Behind the front of a bedside cabinet, a joint between a shaped foot and the border above it has to be bridged out of sight, twice a cabinet, or 12,000 times a year. Foot and border have flush back faces that meet on a horizontal line; from the middle of the bridged length, both have pilots for 4 × 35 mm screws at 35 mm left and right, 15 mm above and below the line, with room for 11 mm of thread. The foot's visible outline comes to 40 mm below the line, 60 mm is free above it, and the cabinet's side is 80 mm away; the foot carries up to 400 N and is pushed to and fro when the cabinet is dragged.

The foot's upward load goes straight into the border, so this piece has to keep the two in line when the cabinet is dragged. A plain beech block does it, 130 mm long and 56 high. It laps 28 mm onto each part, which gives 130 × 28 = 3,640 mm² of glue area on each and stays hidden behind the foot.

It is 24 mm thick, so a 35 mm screw enters the front pieces by 11 mm. The four holes are countersunk from behind and lie 13 mm from the long edges, more than three screw diameters, against splitting.

The block is crosscut from planed strip with the grain along its length and bored in a jig. It is symmetrical, so it fits either foot.

CAD program (CadQuery, mm):

```python
"""Foot block. It bridges the joint between foot and frame from behind."""

import cadquery as cq

CASE_SCREW_D, CASE_SCREW_CLEAR = 4, 4.5
CLEAT = 24
FOOT_BLOCK_L = 130
FOOT_BLOCK_H = 56
FOOT_BLOCK_SCREWS, FOOT_BLOCK_ROW = (-35, 35), 15
HANDS = (-1, 1)  # below, above the joint

result = (
    cq.Workplane("XY")
    .box(FOOT_BLOCK_L, CLEAT, FOOT_BLOCK_H, centered=(True, False, True))
    .faces(">Y")
    .workplane(origin=(0, CLEAT, 0))
    .pushPoints([(x, h * FOOT_BLOCK_ROW) for x in FOOT_BLOCK_SCREWS for h in HANDS])
    .cskHole(CASE_SCREW_CLEAR, 2 * CASE_SCREW_D, 90)
)
```
